Inside a gas-filled breaker pole, an upright arcing pin, 10 mm in diameter, hangs beside the main contact and takes the current during the last part of opening. Design the piece that holds it and joins it electrically to that contact.

Take the pin's axis and the contact block's top face as zero. The pin reaches down to 67 mm below zero. The block is copper, 30 mm wide, and reaches from 81 to 116 mm from the axis, where the casing's wall stands. On the far side of the pin the wall is 43 mm away. A moving nozzle, 26 mm in diameter round the pin, rises to 6 mm below zero; the casing's lid is 40 mm above. The current is up to 20 kA for about 45 ms, with a possible 50 kA peak. The pole is sealed, so no joint can be retightened. 1,800 a year.

Because nothing can be retightened in a sealed pole, both joints are silver brazed, and the piece can be a plain flat bar lying on the block. That also keeps its underside at zero, 6 mm above the nozzle at its highest.

It is cut from 20 mm copper plate, 24 mm wide and 126 mm long, and silvered. The full section is 480 mm², so 20 kA gives 42 A/mm². In 45 ms that warms the copper by only about 0.4 K; stiffness, not heat, is the reason for thick plate.

One end laps the block by 33 mm and stops 2 mm before the casing's wall. The other runs 12 mm past the pin's axis. A 10.1 mm hole takes the pin with a thin gap for the braze, over the plate's whole thickness, which holds the pin upright.

At a 50 kA peak the current's own field pushes the overhanging end upward, with 250/x newtons per millimetre at x mm from the pin's axis. From the pin's surface to the block's edge that makes 700 N, and 37 N m at the edge; the sideways push on the pin adds about 16 N m. An 8 mm plate has a section modulus of 256 mm³ and would see about 210 MPa, while copper softened by brazing yields at about 60 MPa: it would bend and tilt the pin out of line with the nozzle. At 20 mm the modulus is 1600 mm³, which brings the stress down to 33 MPa and leaves 20 mm under the lid. The pin's designer is asked to make the pin 12 mm longer at its top, so that it ends flush with the plate, 20 mm above zero. The short-circuit test must still confirm it.

The model, in OpenSCAD:

```openscad
// Arcing bracket. Its underside lies on z = 0; the pin's axis is at x = -40, and the contact block lies toward +x.

$fn = 96;

BAR = 20;  // stiff enough for the push of a 50 kA peak
BLADE_W = 24;
POLE_FLAT = 76;
ROD_U = -40;
ARC_PIN_D = 10;

eps = 0.01;

function middle(span) = (span[0] + span[1]) / 2;
function size(span) = span[1] - span[0];

module oblong(w, h, r) {
    offset(r = r)
        square([w - 2 * r, h - 2 * r], center = true);
}

span = [ROD_U - 12, POLE_FLAT - 2];

difference() {
    linear_extrude(BAR)
        translate([middle(span), 0])
            oblong(size(span), BLADE_W, 6);

    translate([ROD_U, 0, -eps])
        cylinder(d = ARC_PIN_D + 0.1, h = BAR + 2 * eps);
}
```
